To hold the end of an AT5 belt (12 wide, pitch 5, teeth 1.2 high and 2.5 wide at the tip) against 740 N, this part grips its toothed side from below while a block above presses on its back. With z = 0 at the belt's toothed face and x measured outward from the carriage's middle, belt teeth lie at x = 70, 75 and so on to 95, with the next ones at 65 and 100 left free. M3 screws come down from the block at x = 72 and 85, y = ±8.5, and reach at most 5.3 mm below the face. The block's recess is 23 wide and ends at x = 98.25 with R2.25 corners; a rail runs 9 mm below, and when the belt is tensioned the part moves 4 mm inward, toward a guide block that ends at x = 62.9. The shop needs 600 a year.

Six teeth fit between the guide block and the end of the recess, so the plate has six grooves at 5 mm pitch. It runs from x = 67 to 98 and stops at both ends in the gap before the next tooth. After 4 mm of tensioning it still clears the guide block by 0.1 mm.

It is milled from 6061-T6 flat bar: back, outline and threads first, then the grooves across the full width. They are 1.2 deep and 2.5 wide at the floor, like the teeth, with flanks at 30°.

A thickness of 5.5 mm covers the screws' tips, leaves the longest 4.1 mm of M3 thread below the grooves, and stays 3.5 mm above the rail. The threads stand at ±8.5, outside the belt. A width of 22.5 with R2 corners leaves 0.25 mm round it in the recess. The lower outer edge has a 2.5 mm chamfer.

CAD program (build123d, mm):

```python
"""Clamp plate. Grips the belt from below; x is the carriage's, and z = 0 is the toothed face."""

import math
from build123d import *

BELT_PITCH = 5
TOOTH_H = 1.2
TOOTH_TIP = 2.5
CLAMP_TEETH = 6
CLAMP_TOOTH_X = 95
GROOVE_ANGLE, CLAMP_END = 30, 3                                     # flanks of its grooves; it ends in the gap before the belt's next tooth
CLAMP_GROOVES = [CLAMP_TOOTH_X - k * BELT_PITCH for k in range(CLAMP_TEETH)]
CLAMP_FROM, CLAMP_TO = CLAMP_GROOVES[-1] - CLAMP_END, CLAMP_GROOVES[0] + CLAMP_END
CLAMP_W = 22.5
CLAMP_T = 5.5
CLAMP_R = 2
CLAMP_NOSE = 2.5
CLAMP_Y = 8.5
CLAMP_CAP_X = 85
CLAMP_SUNK_X = 72
SIDES = (-1, 1)


def mirrored(half):
    """A closed outline from its right half."""
    return half + [(-u, v) for u, v in reversed(half)]


CLAMP_HOLES = [(x, s * CLAMP_Y) for x in (CLAMP_CAP_X, CLAMP_SUNK_X) for s in SIDES]

groove = mirrored([(TOOTH_TIP / 2, -TOOTH_H), (TOOTH_TIP / 2 + TOOTH_H * math.tan(math.radians(GROOVE_ANGLE)), 0)])
with BuildPart() as clamp:
    with BuildSketch():
        with Locations(((CLAMP_FROM + CLAMP_TO) / 2, 0)):
            RectangleRounded(CLAMP_TO - CLAMP_FROM, CLAMP_W, CLAMP_R)
    extrude(amount=-CLAMP_T)
    with BuildSketch(Plane.XZ):
        with Locations(*[(x, 0) for x in CLAMP_GROOVES]):
            Polygon(*groove, align=None)
        with Locations((CLAMP_TO, -CLAMP_T)):
            RegularPolygon(CLAMP_NOSE, 4)
    extrude(amount=CLAMP_W / 2, both=True, mode=Mode.SUBTRACT)
    with Locations(*CLAMP_HOLES):
        Hole(3 / 2)

result = clamp.part
```
